Make the seat on which a screw jack stands and tilts between two side plates. Take the crossing of trunnion axis and screw axis as the datum. The jack's foot is a flat 105 × 130 mm, 12 mm above it, from 54 mm ahead to 76 mm behind, with M10 threads 40.5 mm to each side, 42 mm ahead and 64 mm behind. The side plates stand 106 mm apart and have 16 mm bushes, 12 mm long. Below hangs a rubber boot of 96 mm diameter, held by a 46 mm sleeve around the screw; the higher it can fold, the more stroke remains. On one flank a bar is fixed 33 and 49 mm behind the datum and 6 mm below it. The screw pulls the jack down on its seat with 3.9 kN, or 16 kN in a stall. Eighty are used each year, indoors.

Since the screw pulls the jack down, the seat goes underneath it. The load then passes by contact, and the four M10 screws only hold the jack in place. The block is milled from S355 to the jack's outline, 36 mm high.

Each flank has a reamed hole for a 16 mm trunnion, 22.5 mm deep, which leaves 7 mm to the central 46 mm bore. Half of a 16 kN stall puts 40 MPa of shear on such a pin. Small threaded holes from below take set screws that lock the trunnions.

The boot folds up into a pocket of 102 mm diameter and 12 mm depth. This leaves walls only 1.5 mm thick at the flanks, but they carry nothing. The screw heads sink to the same depth, clear of the folds. Two M8 threads for the bar are cut in one flank of every piece, so left and right are the same.

CAD program (FreeCAD, mm):

```python
"""Jack saddle."""

import FreeCAD as App
import Part
from FreeCAD import Vector

LEFT, RIGHT = -1, 1
SIDES = (LEFT, RIGHT)
LEAD_IN, TIGHT = 0.6, 0.03  # dowels are driven into holes reamed so much under size
PITCH = {4: 0.7, 5: 0.8, 6: 1, 8: 1.25, 10: 1.5, 12: 1.75, 16: 2, 20: 2.5}
CORE = {4: 3.3, 5: 4.2, 6: 5, 8: 6.8, 10: 8.5, 12: 10.2, 16: 14}
CLEAR = {4: 4.5, 5: 5.5, 6: 6.6, 8: 9, 10: 11, 16: 17.5}
TRUNNION_D = 16
JACK_W = 105
JACK_FRONT = -54
JACK_BACK = 76
JACK_BOTTOM = 12
JACK_HOLE_X = 40.5
JACK_HOLE_Y = (-42, 64)
SADDLE_BOTTOM, SADDLE_R, SADDLE_BORE = -24, 3, 46
BOOT_ROOM, BOOT_FLOOR = 102, -12  # the boot folds up into the saddle
BAR_X = 93
BAR_T = 8
BAR_HEAD = (25, 57)
BAR_SCREW_Z = -6
WAYS = {"+X": (1, 0, 0), "-X": (-1, 0, 0), "+Y": (0, 1, 0), "-Y": (0, -1, 0), "+Z": (0, 0, 1), "-Z": (0, 0, -1)}


def seat(x, y, z, way="+Z"):
    return Vector(x, y, z), Vector(*WAYS.get(way, way))


def sunk(seats, depth):
    return [(point - way * depth, way) for point, way in seats]


JACK_HOLES = [(s * JACK_HOLE_X, y) for s in SIDES for y in JACK_HOLE_Y]
BAR_SCREWS = [seat(BAR_X + BAR_T / 2, y, BAR_SCREW_Z, "+X") for y in (BAR_HEAD[0] + 8, BAR_HEAD[1] - 8)]
TRUNNION_SCREWS = [seat(s * 42, 0, BOOT_FLOOR, "-Z") for s in SIDES]


def boss(seats, d, start, end):
    return [Part.makeCylinder(d / 2, end - start, point, way) for point, way in sunk(seats, -start)]


def drill(seats, d, depth, mouth=0):
    """Holes; mouth is the diameter of a countersink or lead-in."""
    tools = boss(seats, d, -depth, 2)
    if mouth:
        height = (mouth - d) / 2
        tools += [Part.makeCone(d / 2, mouth / 2, height, point, way) for point, way in sunk(seats, height)]
    return tools


def ream(seats, d, depth):
    return drill(seats, d, depth, d + 2 * LEAD_IN)


def tap(seats, size, depth):
    """Blind tapped holes, drilled two pitches deeper."""
    return drill(seats, size, depth) + drill(seats, CORE[size], depth + 2 * PITCH[size])


JACK_BOLTS = [seat(x, y, BOOT_FLOOR, "-Z") for x, y in JACK_HOLES]

saddle = Part.makeBox(
    JACK_W, JACK_BACK - JACK_FRONT, JACK_BOTTOM - SADDLE_BOTTOM, Vector(-JACK_W / 2, JACK_FRONT, SADDLE_BOTTOM)
)
corners = [e for e in saddle.Edges if e.BoundBox.ZLength > 1]
saddle = saddle.makeFillet(SADDLE_R, corners)

cuts = boss([seat(0, 0, 0)], BOOT_ROOM, SADDLE_BOTTOM, BOOT_FLOOR)
cuts += boss(JACK_BOLTS, 18, 0, BOOT_FLOOR - SADDLE_BOTTOM)
cuts += ream([seat(0, 0, JACK_BOTTOM), seat(0, 0, BOOT_FLOOR, "-Z")], SADDLE_BORE, JACK_BOTTOM - BOOT_FLOOR)
cuts += drill(JACK_BOLTS, CLEAR[10], JACK_BOTTOM - BOOT_FLOOR)
cuts += ream([seat(s * JACK_W / 2, 0, 0, (s, 0, 0)) for s in SIDES], TRUNNION_D - TIGHT, 22.5)
cuts += drill(TRUNNION_SCREWS, 4, -BOOT_FLOOR - TRUNNION_D / 2 + 1)
cuts += tap(sunk(BAR_SCREWS, BAR_X + BAR_T / 2 - JACK_W / 2), 8, 13)
for tool in cuts:
    saddle = saddle.cut(tool)

result = saddle.removeSplitter()
Part.show(result)
```
